Design a rubber extruder's backbone, under 60 °C outside; 1,200 a year. Lengths in mm from its rear end, angles from the left over the top, seen from behind.

To 25, a 47 slit sleeve holds the drill; a 54 band squeezes it with 5 kN against 16 N m.

At 64, a 46.5 cap from behind pulls rearward with 2 kN on M5 screws at 70, 190, 310°. Ahead: a 28 × 9 bearing, with M6 grease nipple at 340°, and a 24 collar.

At 79, a 49.9 insulating ring and the 120 °C barrel follow on M5 screws at 10, 130, 250°. Screw circle: 37.5.

A 57 guard enters to 100. On the right, M3 posts at 39.5 and 92.5 carry the control box; its 10 lamp ends at 46.5, 27.5 out, 12 up. Leads leave at 84; M4 earth screw at 72. Warning plate above, rubber drain below.

Sleeve, bearing and barrel must share one axis, so the housing is turned from bar, then milled and drilled. Aluminium 6061-T6 spreads the heat that gets past the ring. I estimate 59 to 64 °C at the top setting, so the first one must be measured.

The chamber is 47 mm wide as far as the bulkhead, which lets the cap out backward. Round the sleeve its wall is 3.5 mm, with four slits 27 mm long, so that the band can close it. The squeeze, 2π × 5 kN = 31 kN, holds 74 N m at a friction of 0.1 and 23.5 mm radius, before the socket's stiffness takes its share.

The bulkhead is 15 mm thick and joins the two sets of screws. Each screw carries 2 kN ÷ 3 = 670 N. Its 24.5 mm bore runs close round the collar and shields the bearing from rubber, which leaves by an 8 mm hole.

The leads' window, 38 × 9.5 mm, lies ahead of the bulkhead, away from the turning drive.

CAD program (build123d, mm):

```python
"""Drive housing."""

from math import cos, radians, sin
from build123d import *

HOUSING_X = 156
HOUSING_END = 259
BOX_X = 222
FLOOR_X = 220
RING_X = 235
GUARD_X = 256
TAP_DRILL = {3: 2.5, 4: 3.3, 5: 4.2, 6: 5, 8: 6.8}
PITCH = {3: 0.5, 4: 0.7, 5: 0.8, 6: 1, 8: 1.25}
HOUSING_L = HOUSING_END - HOUSING_X
SOCKET_D, SOCKET_L, BODY_D, BODY_EDGE = 54, 31, 62, 1.5
CHAMBER_D, BEARING_BORE, COLLAR_BORE, PILOT_D, GUARD_SEAT_D = 47, 28.4, 24.5, 50, 57.4  # from back to front
SLIT_W, SLIT_L = 2, 27  # four slits under the clamp
SCREW_R, BARREL_SCREW_ANGLES, REAR_SCREW_ANGLES = 18.75, (10, 130, 250), (70, 190, 310)  # M5
WINDOW_X, WINDOW_Z, WINDOW_L, WINDOW_W, WINDOW_Y = 240, -3, 38, 9.525, -11  # lets the leads out into the box
EARTH_X, EARTH_Y, EARTH_Z, EARTH_FLAT, EARTH_THREAD_L = 228, -25.5, 11, (38, 11), 7.5  # M4; the flat runs on under the lamp
LAMP_POCKET_D, LAMP_NOTCH_X, LAMP_NOTCH_Z = 11.113, 203.5, 5.5  # the notch keeps the housing's edges off the lamp's leads
GREASE_X, GREASE_ANGLE, GREASE_THREAD_L, GREASE_WAY_D = 224.5, 340, 7.5, 3  # M6, between the bearing's washers
DRAIN_X, DRAIN_D, DRAIN_ANGLE = 239.5, 8, 280  # for spent grease and for rubber that creeps past the journal
THRUST_BALL_BEARING_H = 9  # height
THRUST_X = FLOOR_X + THRUST_BALL_BEARING_H  # the collar's back face
COLLAR_BORE_X = THRUST_X + 1
GUARD_END_PLAY = 0.5
BOX_H = 56
BOX_SCREW_SPAN = 53
LAMP_AT = (-19.5, -27.5)
LAMP_L = 16
PIN_SPAN = 41
PIN_ANGLES = (36, 76)
PIN_DEPTH = 4
WARNING_X = 221
DOWN = (Align.CENTER, Align.CENTER, Align.MAX)


def polar(radius, angle):
    return radius * cos(radians(angle)), radius * sin(radians(angle))


def radial(x, radius, angle):
    """A place on a cylinder about the x axis, with its z pointing outward."""
    return Rot(angle - 90, 0, 0) * Pos(x, 0, radius)


def drilled(d, depth):
    """A blind hole down from z = 0, with the drill's point."""
    with BuildPart() as hole:
        with BuildSketch(Plane.XZ):
            Polygon((0, 0), (0, -depth - 0.3 * d), (d / 2, -depth), (d / 2, 0), align=None)
        revolve(axis=Axis.Z)
    return hole.part


def tapped(d, depth):
    """A blind thread down from z = 0, drilled three pitches deeper."""
    with BuildPart() as hole:
        add(drilled(TAP_DRILL[d], depth + 3 * PITCH[d]))
        Cylinder(d / 2, depth, align=DOWN)
    return hole.part


floor, collar, ring, seat = [x - HOUSING_X for x in (FLOOR_X, COLLAR_BORE_X, RING_X, GUARD_X - GUARD_END_PLAY)]
with BuildPart() as housing:
    with BuildSketch():
        Polygon((0, CHAMBER_D / 2 + 0.5), (0.5, CHAMBER_D / 2), (floor, CHAMBER_D / 2), (floor, BEARING_BORE / 2), (collar, BEARING_BORE / 2), (collar, COLLAR_BORE / 2),
                (ring, COLLAR_BORE / 2), (ring, PILOT_D / 2), (seat - 0.5, PILOT_D / 2), (seat, PILOT_D / 2 + 0.5), (seat, GUARD_SEAT_D / 2), (HOUSING_L, GUARD_SEAT_D / 2),
                (HOUSING_L, BODY_D / 2 - BODY_EDGE), (HOUSING_L - BODY_EDGE, BODY_D / 2), (SOCKET_L + 0.5, BODY_D / 2), (SOCKET_L, BODY_D / 2 - 0.5), (SOCKET_L, SOCKET_D / 2),
                (0.5, SOCKET_D / 2), (0, SOCKET_D / 2 - 0.5), align=None)
    revolve(axis=Axis.X)
    with BuildSketch(Plane.YZ):  # slits
        Rectangle(BODY_D, SLIT_W)
        Rectangle(SLIT_W, BODY_D)
    extrude(amount=SLIT_L, mode=Mode.SUBTRACT)
    with BuildSketch(Plane.YZ.offset(floor)):  # through the bulkhead
        for d, angles in ((5.5, BARREL_SCREW_ANGLES), (5, REAR_SCREW_ANGLES)):
            with Locations(*[polar(SCREW_R, a) for a in angles]):
                Circle(d / 2)
    extrude(amount=ring - floor, mode=Mode.SUBTRACT)
    with BuildSketch(Plane.XZ.offset(-WINDOW_Y)):
        with Locations((WINDOW_X - HOUSING_X, WINDOW_Z)):
            SlotOverall(WINDOW_L, WINDOW_W, rotation=90)
    with BuildSketch(Plane.XZ.offset(-EARTH_Y)):  # flat for the earth terminal
        with Locations((EARTH_X - HOUSING_X - (EARTH_FLAT[0] - EARTH_FLAT[1]) / 2, EARTH_Z)):
            SlotOverall(*EARTH_FLAT)
        with Locations((LAMP_NOTCH_X - HOUSING_X, LAMP_NOTCH_Z)):
            Circle(WINDOW_W / 2)
    with BuildSketch(Plane.XZ):  # M3 for the standoffs
        with Locations((BOX_X - HOUSING_X, 0)), GridLocations(BOX_SCREW_SPAN, 0, 2, 1):
            Circle(3 / 2)
    extrude(amount=BODY_D, mode=Mode.SUBTRACT)
    with Locations(Location((EARTH_X - HOUSING_X, EARTH_Y, EARTH_Z), (90, 0, 0))):
        add(tapped(4, EARTH_THREAD_L), mode=Mode.SUBTRACT)
    with Locations((BOX_X - HOUSING_X + LAMP_AT[0], LAMP_AT[1], BOX_H / 2)):
        Cylinder(LAMP_POCKET_D / 2, LAMP_L + 0.5, align=DOWN, mode=Mode.SUBTRACT)
    with Locations(radial(GREASE_X - HOUSING_X, BODY_D / 2, GREASE_ANGLE)):
        add(tapped(6, GREASE_THREAD_L), mode=Mode.SUBTRACT)
        Cylinder(GREASE_WAY_D / 2, BODY_D / 2, align=DOWN, mode=Mode.SUBTRACT)
    with Locations(radial(DRAIN_X - HOUSING_X, BODY_D / 2, DRAIN_ANGLE)):
        Cylinder(DRAIN_D / 2, BODY_D / 2, align=DOWN, mode=Mode.SUBTRACT)
    with Locations(*[radial(WARNING_X - HOUSING_X + side * PIN_SPAN / 2, BODY_D / 2, a) for side in (-1, 1) for a in PIN_ANGLES]):
        add(drilled(2, PIN_DEPTH), mode=Mode.SUBTRACT)

result = housing.part
```
